A servo motor needs a rear end that carries its bearing, brake and encoder. Datum: the face against the housing, and the axis, y up.
- Housing: 180 mm square, its corners notched from 60.7 mm off the centre lines to clear the motor's M12 mounting bolts; bore 162 mm, which closes by 0.04 mm when the stator is shrunk in, before this part goes on; M8 screws at (-78, 51), (-51, -78), (78, -51), (51, 78); 4 mm pin at (-56, 85), 4 mm out.
- Bearing sleeve: 66.1 mm outside, from 0.8 mm behind to 20 mm in front.
- Brake: 25 N m, 20 W; bore 74 mm, back 6 mm in front, three M5 at radius 63.5 mm, from 0 degrees.
- Encoder spring: two M3 at radius 33 mm, at 0 and 180 degrees, 20 mm behind.
- Encoder cover: bore 89 mm, mouth 15 mm behind, three M4 at radius 51.5 mm, from 30 degrees.
- Keep 50 mm of width free above the cover for a plug.
- Bearing load 550 N across, and 180 N to the rear from its preload spring. The part must shed heat to still air and keep coolant out.
- 6,000 a year.

Three units hang on this part and all must run true to the housing, so their seats belong on one piece. I die-cast it in A380 and machine the fits. The spigot is 161.94 mm, a transition fit once the bore has closed.

The bearing's boss also centres the brake. It is turned to 73.9 mm, since pressing the sleeve in swells it a little and the brake must still slide on. The sleeve's seat inside is 66 mm. On the back, a ring with its own spigot takes the cover, and two posts reach out to the encoder's spring. Both spigots have O-ring grooves.

Seventeen fins, 28 mm high and 20 mm long, add about 17 x 2 x 28 x 20 = 19,000 mm² of surface. They taper from 5.5 mm at the root to 2.2 mm at the tip, so they leave the die. None stands between 54 and 126 degrees, where the plug needs room.

The part in CadQuery (millimetres):

```python
"""Rear shield; origin on the face against the housing, +z toward the housing.

REAR_BEARING_Z, BRAKE_Z, SHIELD_Z, COVER_Z and LEAF_Z are measured from the motor's front mounting face, 148 mm in front of that origin.
"""

import math
import cadquery as cq

FRAME = 180
FLANGE_T = 20
HOUSING_L = 128
NOTCH = 60.7  # the corner notches begin here and clear the mounting bolts
NOTCH_ROOT, LOBE_CORNER = 10, 5
BODY_SCREW = (-78, 51)  # the first of four, in a pinwheel
BODY_SCREW_HOLE = 9
SHIELD_T = 8
FIN_PITCH, FIN_FIRST, FINS = 18, 126, 17
FIN_IN, FIN_OUT, FIN_H, FIN_TIP, FIN_ROOT = 60, 80, 28, 2.2, 5.5
SEAT_D, SEAT_H = 111, 7  # the ring that the cover stands on
COVER_SCREW_R, COVER_SCREW_FIRST = 51.5, 30
STOCK = 0.5  # on cast faces that are machined
DRAFT_OUT = 1.5
DRAFT_IN = 3
DRAFT_SHORT = 5
CAST_R = 1
TOOL_R = 0.4  # root of turned shoulders
LEAD_IN = 0.8
SPIGOT_L, COVER_PLAY = 6, 0.1
REAR_PLAY = 0.06
BRAKE_PLAY = 0.1  # the bearing's sleeve swells the boss by half of this
O_RING_GROOVE = {2: (2.5, 1.6), 1.5: (2, 1.2)}  # cord: width and depth, for a squeeze of a fifth
PITCH = {3: 0.5, 4: 0.7, 5: 0.8, 8: 1.25, 12: 1.75}
TAP_DRILL = {3: 2.5, 4: 3.3, 5: 4.2, 8: 6.8, 12: 10.2}
TAP_DEPTH = {"keeper": 10.5, "body": 19, "brake": 8.8, "cover": 7.2, "small": 7, "earth": 8.3, "encoder": 10}
DOWEL_AT = (-56, 85)
DOWEL_SLIP, DOWEL_SLIP_DEPTH = 4.2, 5
REAR_BEARING, REAR_BEARING_Z = (30, 62, 16), -146  # 6206; its rear face
BEARING_SLEEVE_WALL = 2
WAVE_WASHER = (52.3, 61.6, 0.7, 2.8)  # bore, outside, sheet, working height; 5.5 high when free, 180 N
REAR_SPIGOT = 162
COVER_SPIGOT = 89
COVER_SPIGOT_L = 5
SHIELD_WEB = 4
RIB_T = 3.2
RIBS = 6
LUG_D = {4: 8, 5: 10}  # round a tapped hole
SPIGOT_WALL = 3.8
CORE_PIN_D, PIN_LEAN = 3.9, 0.6  # lead of an M5 hole; what a core pin tapers by
BRAKE_Z = -142
BRAKE_BORE = 74
BRAKE_SCREW_R = 63.5
POST_R, POST_D = 33, 7
SHIELD_Z = -FLANGE_T - HOUSING_L
COVER_Z = SHIELD_Z - SHIELD_T - SEAT_H
LEAF_Z = COVER_Z - COVER_SPIGOT_L
REAR_SEAT_R = REAR_BEARING[1] / 2 + BEARING_SLEEVE_WALL


def turn(point, angle):
    c, s = math.cos(math.radians(angle)), math.sin(math.radians(angle))
    return point[0] * c - point[1] * s, point[0] * s + point[1] * c


def circle_of(radius, count, first=0):
    return [turn((radius, 0), first + 360 * k / count) for k in range(count)]


def lean(depth, draft):
    return depth * math.tan(math.radians(draft))


BODY_SCREWS = [turn(BODY_SCREW, 90 * k) for k in range(4)]
BRAKE_SCREWS = circle_of(BRAKE_SCREW_R, 3)
COVER_SCREWS = circle_of(COVER_SCREW_R, 3, COVER_SCREW_FIRST)
POSTS = circle_of(POST_R, 2)


def outline(points):
    """A closed outline; a third number rounds that corner."""
    flat = cq.Sketch().polygon([p[:2] for p in (*points, points[0])])
    for x, y, radius in [p for p in points if len(p) > 2]:
        flat = flat.reset().vertices(cq.selectors.NearestToPointSelector((x, y, 0))).fillet(radius)
    return flat.reset()


def turned(points):
    """A section in x and z, revolved about the z axis."""
    return cq.Workplane("XZ").placeSketch(outline(points)).revolve(360, (0, 0, 0), (0, 1, 0))


def group(shapes):
    return cq.Workplane(obj=cq.Compound.makeCompound(shapes))


def copies(shape, spots, z=0):
    """The same shape at several spots on one level."""
    return group([shape.moved(cq.Location((x, y, z))) for x, y in spots])


def drilled(size, depth):
    """A drilled hole with its 140 degree point, from z = 0 down."""
    return turned([(0, 0), (size / 2, 0), (size / 2, -depth), (0, -depth - lean(size / 2, 20))])


def drill_depth(size, depth):
    return round(depth + 1.6 * PITCH[size], 1)


def tapped(size, depth):
    """A blind tapped hole with its lead-in, from z = 0 down."""
    thread = turned([(0, 0), (size / 2 + 0.2, 0), (size / 2, -0.2), (size / 2, -depth), (0, -depth)])
    return drilled(TAP_DRILL[size], drill_depth(size, depth)).union(thread)


def o_ring_groove(diameter, cord, middle):
    width, depth = O_RING_GROOVE[cord]
    floor = diameter / 2 - depth
    return turned([(floor, middle - width / 2), (floor + 2 * depth, middle - width / 2), (floor + 2 * depth, middle + width / 2), (floor, middle + width / 2)])


def pocket(inner, outer, depth, draft, spots, lug):
    """One cored bay between two ribs, from z = 0 down, between 0 and 60 degrees."""
    mouth = (
        cq.Sketch()
        .circle(outer)
        .circle(inner, mode="s")
        .polygon([(0, 0), (2 * outer, 0), turn((2 * outer, 0), 360 / RIBS), (0, 0)], mode="i")
        .parray(outer / 2, 0, 360, RIBS)
        .rect(2 * outer, RIB_T, mode="s")
        .reset()
        .push(spots)
        .circle(lug / 2, mode="s")
        .reset()
        .clean()
        .vertices()
        .fillet(2.5)
        .reset()
    )
    return cq.Workplane("XY").placeSketch(mouth).extrude(-depth, taper=draft).faces("<Z").edges().fillet(CAST_R)


def bays(inner, outer, depth, draft, spots, lug):
    """All six bays, which leave a lug at each of three spots."""
    step = 360 / RIBS
    pair = [pocket(inner, outer, depth, draft, [turn(p, -k * step) for p in spots], lug) for k in range(2)]
    return group([pair[k % 2].rotate((0, 0, 0), (0, 0, 1), k * step).val() for k in range(RIBS)])


def cross_outline():
    """The housing's outline without its grooves: a square with four notched corners."""
    side = FRAME / 2
    quarter = [((side, NOTCH), LOBE_CORNER), ((NOTCH, NOTCH), NOTCH_ROOT), ((NOTCH, side), LOBE_CORNER)]
    return [(*turn(p, 90 * k), r) for k in range(4) for p, r in quarter]


BRAKE_SEAT = BRAKE_Z - SHIELD_Z
WASHER_FLOOR = REAR_BEARING_Z - SHIELD_Z - WAVE_WASHER[3]
BOSS_TOP = REAR_BEARING_Z - SHIELD_Z + REAR_BEARING[2] + 2
COVER_SEAT, POST_TOP = COVER_Z - SHIELD_Z, LEAF_Z - SHIELD_Z
SHAFT_WAY_D, DISH_R = 42, 35
SHIELD_FACE = [(0.62 * FRAME, 0), ((REAR_SPIGOT - REAR_PLAY) / 2, 0, TOOL_R), ((REAR_SPIGOT - REAR_PLAY) / 2, SPIGOT_L - LEAD_IN), ((REAR_SPIGOT - REAR_PLAY) / 2 - STOCK, SPIGOT_L),
               ((BRAKE_BORE - BRAKE_PLAY) / 2, BRAKE_SEAT, TOOL_R),
               ((BRAKE_BORE - BRAKE_PLAY) / 2, BOSS_TOP - LEAD_IN), ((BRAKE_BORE - BRAKE_PLAY) / 2 - STOCK, BOSS_TOP)]
SHIELD_BEARING_SEAT = [(REAR_SEAT_R + STOCK, BOSS_TOP), (REAR_SEAT_R, BOSS_TOP - 1.2), (REAR_SEAT_R, WASHER_FLOOR, TOOL_R / 2), (SHAFT_WAY_D / 2 - 1, WASHER_FLOOR)]
SHIELD_BACK = [(SEAT_D / 2 + STOCK, COVER_SEAT), ((COVER_SPIGOT - COVER_PLAY) / 2, COVER_SEAT), ((COVER_SPIGOT - COVER_PLAY) / 2, POST_TOP + STOCK),
               ((COVER_SPIGOT - COVER_PLAY) / 2 - STOCK, POST_TOP), (POST_R - POST_D, POST_TOP)]
SHIELD_O_RING_Z, COVER_O_RING_Z = SPIGOT_L / 2, COVER_SEAT - 2.4


def fin():
    """One cooling fin, along x, standing down from the plate."""
    grow = (FIN_ROOT - FIN_TIP) / 2
    root = cq.Sketch().rect(FIN_OUT - FIN_IN + 2 * grow, FIN_ROOT).vertices().fillet(grow + 0.9).reset()
    return (
        cq.Workplane("XY", origin=((FIN_IN + FIN_OUT) / 2, 0, -SHIELD_T))
        .placeSketch(root)
        .extrude(-FIN_H, taper=math.degrees(math.atan(grow / FIN_H)))
        .faces("<Z")
        .edges()
        .fillet(0.7)
    )


def finned(plate):
    blade = fin()
    fins = group([blade.rotate((0, 0, 0), (0, 0, 1), FIN_FIRST + k * FIN_PITCH).val() for k in range(FINS)])
    return (
        plate.union(fins)
        .faces("|Z")
        .filter(lambda f: abs(f.Center().z + SHIELD_T) < 0.01)
        .edges()
        .filter(lambda e: math.hypot(e.Center().x, e.Center().y) < FIN_OUT + 4)
        .fillet(0.8)
    )


def shield_casting():
    """The casting, before its fins."""
    spigot, boss, seat = REAR_SPIGOT / 2 + STOCK, BRAKE_BORE / 2 + STOCK / 2, REAR_SEAT_R - STOCK / 2
    top, ring, lip = SPIGOT_L + STOCK, COVER_SEAT - STOCK, COVER_SPIGOT / 2 + STOCK
    floor = WASHER_FLOOR - SHIELD_WEB
    down = cq.Vector(0, 0, -1)
    casting = cq.Workplane("XY", origin=(0, 0, STOCK)).placeSketch(outline(cross_outline())).extrude(-SHIELD_T - STOCK, taper=DRAFT_OUT)
    # inside: spigot, brake seat and bearing boss
    casting = casting.union(turned([(0, 0), (spigot + 2, 0), (spigot + 2, STOCK), (spigot + lean(SPIGOT_L, DRAFT_IN), STOCK, CAST_R), (spigot, top),
                                    (boss + lean(BOSS_TOP - BRAKE_SEAT, 2), BRAKE_SEAT + STOCK), (boss, BOSS_TOP + STOCK), (0, BOSS_TOP + STOCK)]))
    # outside: the cover's seat and spigot
    casting = casting.union(turned([(0, -SHIELD_T), (SEAT_D / 2 + lean(SEAT_H, DRAFT_IN), -SHIELD_T), (SEAT_D / 2, ring), (lip + lean(COVER_SPIGOT_L, DRAFT_IN), ring, CAST_R),
                                    (lip, POST_TOP - STOCK), (0, POST_TOP - STOCK)]))
    inside = COVER_SPIGOT / 2 - SHIELD_WEB
    casting = casting.cut(turned([(0, POST_TOP - STOCK), (inside, POST_TOP - STOCK), (inside - lean(COVER_SPIGOT_L, DRAFT_SHORT), COVER_SEAT, CAST_R), (DISH_R, COVER_SEAT, CAST_R),
                                  (DISH_R - lean(floor - COVER_SEAT, 4), floor, 2 * CAST_R), (SHAFT_WAY_D / 2 + lean(SHIELD_WEB, DRAFT_SHORT), floor), (SHAFT_WAY_D / 2, WASHER_FLOOR + STOCK),
                                  (seat - lean(BOSS_TOP - WASHER_FLOOR, 2.2), WASHER_FLOOR + STOCK, CAST_R), (seat, BOSS_TOP + STOCK), (0, BOSS_TOP + STOCK)]))
    post = cq.Solid.makeCone(POST_D / 2, POST_D / 2 + lean(floor - POST_TOP + 1, 2), floor - POST_TOP + 1)
    casting = casting.union(copies(post, POSTS, POST_TOP - STOCK))
    outer_bays = bays(boss + 0.8, REAR_SPIGOT / 2 - SPIGOT_WALL, top + SHIELD_T - SHIELD_WEB, DRAFT_IN, BRAKE_SCREWS, LUG_D[5])
    inner_bays = bays(boss + 0.8, SEAT_D / 2 - SHIELD_WEB + STOCK, top - COVER_SEAT - SHIELD_WEB, DRAFT_IN, COVER_SCREWS, LUG_D[4])
    casting = casting.cut(outer_bays.translate((0, 0, top))).cut(inner_bays.translate((0, 0, top)))
    brake_pin = cq.Solid.makeCone(CORE_PIN_D / 2, CORE_PIN_D / 2 - PIN_LEAN, TAP_DEPTH["brake"], dir=down)
    body_pin = cq.Solid.makeCone(BODY_SCREW_HOLE / 2 - STOCK / 2 - lean(SHIELD_T, 3.5), BODY_SCREW_HOLE / 2 - STOCK / 2, SHIELD_T + STOCK, dir=down)
    return casting.cut(copies(brake_pin, BRAKE_SCREWS, top)).cut(copies(body_pin, BODY_SCREWS, STOCK))


far = 2 * BOSS_TOP
cover_hole = tapped(4, TAP_DEPTH["cover"]).rotate((0, 0, 0), (1, 0, 0), 180)
post_hole = tapped(3, TAP_DEPTH["small"]).rotate((0, 0, 0), (1, 0, 0), 180)
shield = (
    shield_casting()
    .cut(turned([*SHIELD_FACE, *SHIELD_BEARING_SEAT, (SHIELD_BEARING_SEAT[-1][0], far), (SHIELD_FACE[0][0], far)]))
    .cut(turned([*SHIELD_BACK, (SHIELD_BACK[-1][0], -far), (SHIELD_BACK[0][0], -far)]))
    .cut(o_ring_groove(REAR_SPIGOT, 2, SHIELD_O_RING_Z))
    .cut(o_ring_groove(COVER_SPIGOT, 1.5, COVER_O_RING_Z))
    .cut(copies(cq.Workplane("XY").circle(BODY_SCREW_HOLE / 2).extrude(-far).val(), BODY_SCREWS))
    .cut(drilled(DOWEL_SLIP, DOWEL_SLIP_DEPTH).translate((*DOWEL_AT, 0)))
    .cut(copies(tapped(5, TAP_DEPTH["brake"]).val(), BRAKE_SCREWS, BRAKE_SEAT))
    .cut(copies(cover_hole.val(), COVER_SCREWS, COVER_SEAT))
    .cut(copies(post_hole.val(), POSTS, POST_TOP))
)

result = finned(shield)
```
